- Holds a submersible pilot's instruments on the cabin wall.
- Datum: centre of a flat mounting plate, 220 × 316 mm, with M6 threads at x = ±70, y = ±142 mm.
- Eight round instruments: 60 mm bodies reaching 50 mm behind the panel's front face, 84 mm bezels in front.
- Seven toggle switches: 12 mm bushes, bodies 30 × 20 mm and up to 50 mm deep.
- Each unit is clamped to the panel by its own nut. Cables leave the back of every unit and run away along x in both directions.
- Units weigh 2.8 kg together; hands push on the switches.
- Must pass through a round hatch of 460 mm.
- Damp cabin air.
- One a year.

The instruments need a flat face with room for bodies and cables behind it. A folded hat section gives both from one sheet. I laser cut it from 2 mm 5052 aluminium, which bends well at a 2 mm inside radius, then paint it. No tool is needed for a single piece.

The face is 420 mm long and stands 120 mm off the plate inside. That leaves 72 mm behind the 50 mm bodies for plugs and cable bends. The ends stay open, so cables enter from either side and the nuts can be reached.

Instruments sit in two rows of four, 90 mm apart along the panel, which leaves 6 mm between bezels. The switches form one column at 30 mm pitch near an end.

Feet 30 mm wide take the four screws through 7.6 mm holes. The whole section is 314 × 122 mm, so it passes the hatch end first.

The part in CadQuery (millimetres):

```python
"""Console."""

import cadquery as cq

CLEAR = {3: 3.4, 4: 4.5, 5: 5.5, 6: 6.6, 8: 9, 10: 11, 12: 13.5, 16: 17.5}
SIDES = (-1, 1)
STAND_BOLT = (70, 142)
CONSOLE = (420, 250, 120)
CONSOLE_T = 2
CONSOLE_FOOT = 30
STAND_SCREWS = [(i * STAND_BOLT[0], k * STAND_BOLT[1], 0) for i in SIDES for k in SIDES]
SWITCHES = ("battery", "cabin main", "vents", "blow", "lamps", "beacon", "buoy release")
INSTRUMENTS = ("Depth gauge", "Compass display", "Sonar display", "Ballast display", "Gas monitor", "Alarm panel", "Telephone set", "Radio set")
CONSOLE_UNITS = [*[(name, 90 * (k // 2) - 115, 58 * SIDES[k % 2], 60) for k, name in enumerate(INSTRUMENTS)],
                 *[("Breaker switch", -180, 30 * k - 90, 12) for k in range(len(SWITCHES))]]  # x, y, hole


def hat(half, height, foot, thick, r):
    """The section of a hat-shaped bracket: inside half width and height, and how far its feet reach."""
    R, toe = r + thick, half + thick + foot
    return (
        cq.Workplane("YZ")
        .moveTo(half + R, 0)
        .lineTo(toe, 0)
        .lineTo(toe, thick)
        .lineTo(half + R, thick)
        .tangentArcPoint((half + thick, R), relative=False)
        .lineTo(half + thick, height - r)
        .tangentArcPoint((half - r, height + thick), relative=False)
        .lineTo(r - half, height + thick)
        .tangentArcPoint((-half - thick, height - r), relative=False)
        .lineTo(-half - thick, R)
        .tangentArcPoint((-half - R, thick), relative=False)
        .lineTo(-toe, thick)
        .lineTo(-toe, 0)
        .lineTo(-half - R, 0)
        .tangentArcPoint((-half, R), relative=False)
        .lineTo(-half, height - r)
        .tangentArcPoint((r - half, height), relative=False)
        .lineTo(half - r, height)
        .tangentArcPoint((half, height - r), relative=False)
        .lineTo(half, R)
        .tangentArcPoint((half + R, 0), relative=False)
        .close()
    )


size = CONSOLE
units = CONSOLE_UNITS
feet = STAND_SCREWS

part = hat(size[1] / 2, size[2], CONSOLE_FOOT, CONSOLE_T, CONSOLE_T).extrude(size[0] / 2, both=True)
part = part.cut(cq.Workplane("XY").pushPoints(feet).circle(CLEAR[6] / 2 + 0.5).extrude(5, both=True))
for _, x, y, d in units:
    part = part.cut(cq.Workplane("XY", origin=(x, y, size[2])).circle(d / 2 + 0.2).extrude(5, both=True))

result = part
```
